A brake disc rattles in the splines of its hub whenever the motor runs, and three small springs are to hold it against one flank. Each sits on one hub tooth, 7 mm long along the shaft, 2.5 mm high and at least 2.2 mm wide. The disc's flank faces the tooth's flank at 0.68 mm across the tooth, which is 0.66 mm square to the sloping flanks; the disc is 4 mm thick and stands at the tooth's middle. Each spring should push with about 2 N, light enough for the disc to slide 0.15 mm along the shaft. There is 1 mm free beyond each end of the tooth. The hub turns at up to 4,000 rpm, with the springs 17 mm from its axis, in dry, warm air. They go on by hand, without tools or glue: 18,000 a year.

A bowed strip that clips over the tooth needs no hole or screw in so small a place. It is sheared from hard 301 strip, 0.15 mm thick and 1.6 mm wide, and formed on a multi-slide. The width fits within the tooth's 2.5 mm height.

The bow rises to about 0.92 mm in the middle, where the disc is. In a gap of 0.66 mm it is pressed down by some 0.26 mm. Part of that is lost when the hooks spread and flatten the bow, so the 2 N has to be tested.

The hooks reach 1.9 mm down the tooth's ends, short of its 2.2 mm width. They lean in by 13°, so their tips stand 0.12 mm a side too close for the tooth and grip it. The spring weighs about 22 mg, and at 4,000 rpm only 0.07 N tries to throw it off.

All bends have an inner radius of 0.6 mm, four times the thickness, which hard strip takes without cracking.

The part in CadQuery (millimetres):

```python
"""Hub leaf spring."""

from math import cos, radians, sin, tan
import cadquery as cq

SPLINE_PLAY = 0.08
HUB_TEETH_L = 7
LEAF_T = 0.15
LEAF_R = 0.6
LEAF_W = 1.6
LEAF_ROOM = 0.6
LEAF_PRELOAD = 0.25
LEAF_HOOK, LEAF_HOOK_LEAN = 2.1, 13  # the hooks grip lightly, as spreading them lowers the crown


def polar(r, angle):
    return r * cos(radians(angle)), r * sin(radians(angle))


def bent_strip(back, thickness, inner_r):
    """The section of a strip that is bent one way only, from the corners of its outer face."""
    corners = [cq.Vector(*p) for p in back]
    runs = [(b - a).normalized() for a, b in zip(corners, corners[1:])]
    side = 1 if runs[0].cross(runs[1]).z > 0 else -1

    # the ends of each straight run, on the outer and the inner face
    outer = [corners[0]]
    for corner, before, after in zip(corners[1:], runs, runs[1:]):
        setback = (inner_r + thickness) * tan(before.getAngle(after) / 2)
        outer += [corner - before * setback, corner + after * setback]
    outer.append(corners[-1])
    inward = [cq.Vector(-run.y, run.x) * (side * thickness) for run in runs]
    inner = [p + inward[i // 2] for i, p in enumerate(outer)]

    outer = [(p.x, p.y) for p in outer]
    inner = [(p.x, p.y) for p in reversed(inner)]
    section = cq.Workplane("XY").moveTo(*outer[0]).lineTo(*outer[1])
    for bend_end, run_end in zip(outer[2::2], outer[3::2]):
        section = section.tangentArcPoint(bend_end, relative=False).lineTo(*run_end)
    section = section.lineTo(*inner[0]).lineTo(*inner[1])
    for bend_end, run_end in zip(inner[2::2], inner[3::2]):
        section = section.tangentArcPoint(bend_end, relative=False).lineTo(*run_end)
    return section.close()


def leaf_back():
    """The leaf spring's outer face: x along the tooth from its middle, y off the flank. Its hooks lean in and grip the tooth's ends."""
    end, crown = HUB_TEETH_L / 2 + 0.5, LEAF_ROOM + SPLINE_PLAY + LEAF_PRELOAD
    x, y = polar(LEAF_HOOK, -90 - LEAF_HOOK_LEAN)
    return [(-end - x, LEAF_T + y), (-end, LEAF_T), (0, crown), (end, LEAF_T), (end + x, LEAF_T + y)]


result = bent_strip(leaf_back(), LEAF_T, LEAF_R).extrude(LEAF_W)
```
